Design the bottom cover of a spraying drone's body, 2,000 a year, to keep out spray from below. With the craft's centre at arm level as datum, it hangs under a plate whose underside is at -28.5 mm, on M3 screws at (±60, ±57), and a battery that slides out below leaves room down to -68 mm; its rim at level 0 runs through (0, -222), (134, -144), (156, -66), (182, -43), (182, 43), (156, 66), (134, 144) and (55, 190), mirrored in x, and carries a canopy held by M3 screws 4.5 mm up at (±38, -200), (±145, ±104) and (±25, 190). Six 50 mm arm seals leave every 60° from +x, four leg flanges 42 mm wide are screwed up to the plate at x = ±117 and ±138, y = ±55 and ±89 through 6 mm sleeves 2 mm long, three 12 mm grommets sit at (-134, -8.5), (-134, 8.5) and (-134, 28), and a lamp 9 mm thick with a 2 mm lead is stuck underneath at (0, 140).

Leads and screws pass this cover, yet water must not. ABS, injection moulded with a 2.2 mm wall and painted, makes a tub 58 mm deep, which leaves 10 mm above the battery, and 1 mm where it slides out under the lamp.

Each leg stands in a pocket that is open to the outside but closed toward the electronics, 45 mm wide for the 42 mm flange. Its 2 mm roof matches the sleeves, so the leg screws clamp metal and not plastic. The four hanging screws sit in 9 mm wells, so that their heads stay outside the dry room. Left dry, all twenty screws would let spray creep in: the leg screws' sleeves have 0.1 mm of play in 6.1 mm holes, and the hanging screws' heads lie over 3.4 mm holes. So at assembly each sleeve gets a ring of neutral-cure silicone sealant round its upper end, where it meets the plate, and each of these four heads gets one on its underside. Threadlocker, which the sleeves keep off the ABS, closes the leg screws' threads. A screw that has been taken out is sealed afresh.

The rim carries a lip 9 mm high and about 1 mm thick at its foot, which the canopy overlaps. Behind each canopy screw a pad 12 mm wide thickens it enough for a 3 mm threaded insert. The lip is cut away at the arms to let the seals in.

Sides have 1.5° of draft, wells and pockets 2°. The insert holes are drilled in a jig, since they face outward all round.

CAD program (build123d, mm):

```python
"""Lower shell."""

import functools
import math
from build123d import *

ARM_HEIGHT = 478
ARMS = (0, 60, 120, 180, 240, 300)
CORE_DRAFT = 0.6  # the pads behind the canopy screws
CLEARANCE = {3: 3.4, 4: 4.5}  # holes for M3 and M4
SIDE_FACE, CORNER_FACE, TAIL_FACE = 182, 192, 190  # centre to the side arms' faces, the other arms' faces and the tail
SHOULDER_X = 134
WAIST, SIDE_CORNER = (156, 66), (SIDE_FACE, 43)
SHELL_WALL, SHELL_DRAFT, SHELL_RADIUS = 2.2, 1.5, 14
SHELL_SIDE, SHELL_DEPTH, SHELL_BEVEL = 41, 58, 19
SHELL_FILLET = 1.5
LIP_HEIGHT, LIP_PLAY = 9, 0.2
ARM_HOLE = 50
CANOPY_SCREW_Z, NOSE_SCREW_X, FLANK_SCREW_Y, TAIL_SCREW_X = 4.5, 38, 104, 25
SCREW_PAD = (12, 2.2)  # width and height behind the lip
WELL_BORE = 9
LEAD_EXITS = [(-134, 8.5), (-134, -8.5)]
LEAD_HOLE = 12
PUMP_EXIT = (-134, 28)
LAMP_Y, LAMP_HOLE = 140, 5
PLATE = 2.5
POST = (60, 57)
SEAT_HALF = 26
LEG_SPLAY = 21
LEG_Y = 72
SKID_X = 298
FOAM_D = 44
LEG_SCREWS = [(x, y) for x in (3, -18) for y in (-17, 17)]
LEG_POCKET, LEG_ROOF, LEG_SPACER = (108, 45), 2, 6  # inner x and width of the shell's pocket, its roof, and the sleeves that carry the screws' load through it


def tan(degrees):
    return math.tan(math.radians(degrees))


def turned(point, degrees):
    c, s = math.cos(math.radians(degrees)), math.sin(math.radians(degrees))
    return (point[0] * c - point[1] * s, point[0] * s + point[1] * c)


def both_sides(half):
    """A whole outline from its right half, which runs upward."""
    return half + [(-x, y) for x, y in reversed(half) if x]


def inset(points, by):
    """The polygon with each side moved inward."""
    pairs = list(zip(points, points[1:] + points[:1]))
    hand = math.copysign(1, sum(a[0] * b[1] - a[1] * b[0] for a, b in pairs))
    normals = [Vector(a[1] - b[1], b[0] - a[0]).normalized() * hand for a, b in pairs]
    moves = [(m + n) * (by / (1 + m.dot(n))) for m, n in zip(normals[-1:] + normals, normals)]
    return [(p[0] + v.X, p[1] + v.Y) for p, v in zip(points, moves)]


def outline(points, radius=0):
    """A polygon as a face that looks up, with rounded corners."""
    face = Face(Wire.make_polygon([(*p, 0) for p in points]))
    face = face if face.normal_at().Z > 0 else Face(Wire.make_polygon([(*p, 0) for p in reversed(points)]))
    return face.fillet_2d(radius, face.vertices()) if radius else face


def box_plan(x0, x1, y0, y1):
    return [(x0, y0), (x1, y0), (x1, y1), (x0, y1)]


def prism(points, start, end, draft=0, radius=0, plane=Plane.XY):
    """The polygon, at start along the plane's normal, drawn out to end; it narrows by the draft."""
    with BuildPart() as body:
        with BuildSketch(plane.offset(start)):
            add(outline(points, radius))
        extrude(amount=end - start, taper=draft)
    return body.part


def peg(d, start, end, draft=0, at=(0, 0), plane=Plane.XY):
    """A round boss or core pin of diameter d at start; it narrows toward end by the draft."""
    base = Plane(plane.from_local_coords((*at, start)), x_dir=plane.x_dir, z_dir=plane.z_dir * math.copysign(1, end - start))
    length = abs(end - start)
    return Solid.make_cone(d / 2, d / 2 - length * tan(draft), length, base) if draft else Solid.make_cylinder(d / 2, length, base)


def creases(solid, least, concave=False):
    """The convex edges, or the concave ones, at which the solid's faces turn by more than the least angle."""
    faces, edges = {}, []
    for face in solid.faces():
        for edge in face.edges():
            faces.setdefault(edge, []).append(face)
    for edge, pair in faces.items():
        one, other = (face.normal_at(edge @ 0.5) for face in (pair[0], pair[-1]))
        if one.get_angle(other) > least and solid.is_inside(edge @ 0.5 + (one - other).normalized() * 0.2) == concave:
            edges.append(edge)
    return ShapeList(edges)


def on_corner_face(x):
    """How far from the centre line the corner arms' face lies at x."""
    return (CORNER_FACE - x / 2) / math.cos(math.radians(30))


SHOULDER = (SHOULDER_X, on_corner_face(SHOULDER_X))
TAIL_CORNER = (2 * (CORNER_FACE - TAIL_FACE * math.cos(math.radians(30))), TAIL_FACE)
SHELL_PLAN = both_sides([(0, -on_corner_face(0)), *[(x, -y) for x, y in (SHOULDER, WAIST, SIDE_CORNER)], SIDE_CORNER, WAIST, SHOULDER, TAIL_CORNER])
FLANK_LEAN = math.degrees(math.atan2(WAIST[0] - SHOULDER[0], SHOULDER[1] - WAIST[1]))
FLANK_SCREW_X = WAIST[0] - (FLANK_SCREW_Y - WAIST[1]) * tan(FLANK_LEAN)
SEAM_SCREWS = [(s * x, y, a if s > 0 else 180 - a) for s in (1, -1) for x, y, a in [
    (NOSE_SCREW_X, -on_corner_face(NOSE_SCREW_X), -60), (FLANK_SCREW_X, -FLANK_SCREW_Y, -FLANK_LEAN), (FLANK_SCREW_X, FLANK_SCREW_Y, FLANK_LEAN), (TAIL_SCREW_X, TAIL_FACE, 90)]]
SEAM_PLANES = [Plane((x, y, CANOPY_SCREW_Z), x_dir=(0, 0, 1), z_dir=(*turned((1, 0), a), 0)) for x, y, a in SEAM_SCREWS]
POSTS = [(x * POST[0], y * POST[1]) for x in (1, -1) for y in (1, -1)]
PLATE_UNDER = -SEAT_HALF - PLATE
LEG_TOP = PLATE_UNDER - LEG_ROOF
LEG_TOP_X = SKID_X - (ARM_HEIGHT + LEG_TOP - FOAM_D / 2) * tan(LEG_SPLAY)
LEGS = [(x, y) for x in (1, -1) for y in (-1, 1)]
LEG_HOLES = [(x * (LEG_TOP_X + u), y * LEG_Y + v) for x, y in LEGS for u, v in LEG_SCREWS]
LIP_FACE = (SHELL_WALL + LIP_PLAY) / 2


def arm_face(angle):
    return CORNER_FACE if angle % 180 else SIDE_FACE


def arm_holes(reach=12):
    return [peg(ARM_HOLE, arm_face(a) - 12, arm_face(a) + reach, plane=Plane.YZ).rotate(Axis.Z, a) for a in ARMS]


def shell_band(levels, wall=0):
    """The shell's plan lofted through (height, inset) levels."""
    return Solid.make_loft([Pos(0, 0, z) * outline(inset(SHELL_PLAN, by + wall), SHELL_RADIUS - wall).outer_wire() for z, by in levels], ruled=True)


@functools.cache
def tub_body(wall=0):
    """The lower shell as a solid, or the room inside it."""
    knee = SHELL_SIDE - wall * 0.45
    levels = [(-SHELL_DEPTH + wall, SHELL_BEVEL - wall * 0.55), (-knee, knee * tan(SHELL_DRAFT)), (0, 0)]
    if wall:
        levels.append((LIP_HEIGHT + 1, -(LIP_HEIGHT + 1) * tan(SHELL_DRAFT) / 2))
    return shell_band(levels, wall)


def leg_pockets(wall=0):
    """The four pockets that the legs stand in, or these with their walls and roofs."""
    half, top = LEG_POCKET[1] / 2 + wall, PLATE_UNDER if wall else LEG_TOP
    return [prism(box_plan(x * (LEG_POCKET[0] - wall), x * SIDE_FACE, y * LEG_Y - half, y * LEG_Y + half), -SHELL_DEPTH - 1, top, 2, 4 + wall) for x, y in LEGS]


def tub_windows():
    """What the lower shell's outer steel cuts away: the legs' pockets, the screw wells and the leads' holes."""
    # At assembly, silicone sealant closes the holes round the legs' sleeves and under the heads in the wells.
    pockets = leg_pockets() + [peg(LEG_SPACER + 0.1, LEG_TOP - 1, PLATE_UNDER, at=p) for p in LEG_HOLES]
    wells = [peg(WELL_BORE, PLATE_UNDER - SHELL_WALL, -SHELL_DEPTH - 1, -2, p) for p in POSTS] + [peg(CLEARANCE[3], PLATE_UNDER - SHELL_WALL - 1, PLATE_UNDER, at=p) for p in POSTS]
    return pockets + wells + [peg(d, -SHELL_DEPTH - 1, -SHELL_DEPTH + SHELL_WALL + 1, at=p) for d, p in [(LEAD_HOLE, p) for p in (*LEAD_EXITS, PUMP_EXIT)] + [(LAMP_HOLE, (0, LAMP_Y))]]


def tub_room():
    """The room in the lower shell, round the legs' pockets, the screw wells and the pads behind the seam screws."""
    with BuildPart() as room:
        add(tub_body(SHELL_WALL))
        fillet(creases(room.solid(), 30).filter_by(lambda e: e.center().Z < LEG_TOP), SHELL_FILLET + 0.5)
        add(leg_pockets(SHELL_WALL) + [peg(WELL_BORE + 2 * SHELL_WALL, PLATE_UNDER, -SHELL_DEPTH + 1, -2, p) for p in POSTS], mode=Mode.SUBTRACT)
        fillet(creases(room.solid(), 20).filter_by(lambda e: e.center().Z < 0), SHELL_FILLET)
        pad = prism(box_plan(-SHELL_WALL - SCREW_PAD[1], -SHELL_WALL + 0.3, -SCREW_PAD[0] / 2, SCREW_PAD[0] / 2), LIP_HEIGHT, -SHELL_DEPTH, -CORE_DRAFT)
        add([Pos(x, y) * Rot(0, 0, a) * pad for x, y, a in SEAM_SCREWS], mode=Mode.SUBTRACT)
    return room.part


drilled = True

with BuildPart() as shell:
    add(tub_body())
    add(shell_band([(0, 0), (LIP_HEIGHT, LIP_HEIGHT * tan(SHELL_DRAFT))], LIP_FACE))
    add(tub_room(), mode=Mode.SUBTRACT)
    lip_gaps = [prism(box_plan(arm_face(a) - 12, arm_face(a) + 12, -ARM_HOLE / 2 - 3, ARM_HOLE / 2 + 3), 0, LIP_HEIGHT + 1, -5).rotate(Axis.Z, a) for a in ARMS]
    add(tub_windows() + arm_holes() + lip_gaps, mode=Mode.SUBTRACT)
    if drilled:
        add([peg(4, 0, -6, plane=p) for p in SEAM_PLANES], mode=Mode.SUBTRACT)

result = shell.part
```
